Lifting this part with one hand releases the cutter from a drill's arbor; a 20 N spring, 40 mm across, pushes it back down. Heights count from the middle of two lock pins, 9 mm high with 1.5 mm chamfers, that look out of the 32 mm arbor at right angles. Locked, their backs lie on a radius of 16.2 mm and press outward with 15.5 kN each at worst; to free the cutter they need 17.53 mm. On the arbor a retaining ring, 41 mm across, has its upper face at -6 mm, a 35 mm shoulder starts at 20.5 mm, and a 42 mm flange, the spring's upper seat, at 37 mm. A fixed coolant ring, 43 mm across, begins at 42 mm, and its pipe passes at 50 mm. Coolant and chips are everywhere. 2,000 a year.

It is round throughout, so I turn it from tube. The pins would dent soft steel, so it is 16MnCr5, case-hardened, ground where they bear and zinc-plated against the coolant, then baked at once, because hydrogen from the plating can crack a hard case.

The locking land is 32.5 mm in bore and reaches from -1.5 to 14 mm. Below it a ramp opens to 36 mm, where the lifted sleeve lets the pins out. The land's top meets the arbor's shoulder after 6.5 mm of lift and is also the spring's lower seat. A ledge rests on the retaining ring, which hides in a 42 mm recess.

The outside is 50 mm. Both pins together pull with 22 kN on two walls of 8.25 x 15.5 mm, a mean of 86 MPa. They also bend the sleeve as a ring, most where the arbor backs it opposite the pins: about 0.26 x 22 kN x 20.4 mm = 117 N m, which over a section modulus of 176 mm³ makes 660 MPa at the outside. The hard case bears that, but the core under it, which yields at about 600 MPa, has little to spare.

Above the land the bore is 43.6 mm. It covers the spring, and when lifted it slips over the coolant ring and stops 1.5 mm below the pipe. Seven shallow grooves give wet fingers a hold.

CAD program (build123d, mm):

```python
"""Arbor sleeve. Its lower rim lies on z = 0, which is 10 mm below the middle of the lock pins when locked."""

from build123d import *

CUT = Mode.SUBTRACT
SHANK_FLAT = 8.2
LOCK_L = 8
SLEEVE_D = 50
SLEEVE_H = 52
SLEEVE_LEDGE = 4
SLEEVE_STEP = 24
COOLANT_RING_D = 43
SLEEVE_RIBS, SLEEVE_GROOVE, SLEEVE_MOUTH = [13 + 5 * k for k in range(7)], 1.2, COOLANT_RING_D + 0.6


def outline(plane, *corners):
    """A polygon of (u, v) or (u, v, corner radius)."""
    points = [c[:2] for c in corners]
    if sum(a[0] * b[1] - b[0] * a[1] for a, b in zip(points, points[1:] + points[:1])) < 0:
        points.reverse()
    with BuildSketch(plane) as sketch:
        Polygon(*points, align=None)
        for u, v, r in (c for c in corners if len(c) > 2):
            fillet(sketch.vertices().sort_by_distance((u, v, 0))[0], r)
    return sketch.sketch


def turned(*profile, mode=Mode.ADD):
    """A closed profile of (diameter, z) or (diameter, z, corner radius), turned about z."""
    revolve(outline(Plane.XZ, *((p[0] / 2, *p[1:]) for p in profile)), Axis.Z, mode=mode)


def groove(floor, rim, z, width):
    turned((floor, z), (rim, z), (rim, z + width), (floor, z + width), mode=CUT)


def sleeve_skin():
    return (SLEEVE_D - 6, 0), (SLEEVE_D, 8, 8), (SLEEVE_D, SLEEVE_H - 4, 3), (SLEEVE_D - 4.5, SLEEVE_H)


def sleeve_bore():
    """From below: room for the circlip, room for the freed pins, the ramp, and the land that locks them."""
    lock = 2 * (SHANK_FLAT + LOCK_L) + 0.1
    return (42, 0), (42, SLEEVE_LEDGE, 0.5), (lock + 3.5, SLEEVE_LEDGE), (lock + 3.5, 6), (lock, 8.5), (lock, SLEEVE_STEP)


with BuildPart() as sleeve:
    turned(*sleeve_skin(), (SLEEVE_MOUTH, SLEEVE_H), (SLEEVE_MOUTH, SLEEVE_STEP, 0.5), *sleeve_bore()[::-1])
    for z in SLEEVE_RIBS:
        groove(SLEEVE_D - 1, SLEEVE_D + 1, z, SLEEVE_GROOVE)

result = sleeve.part
```
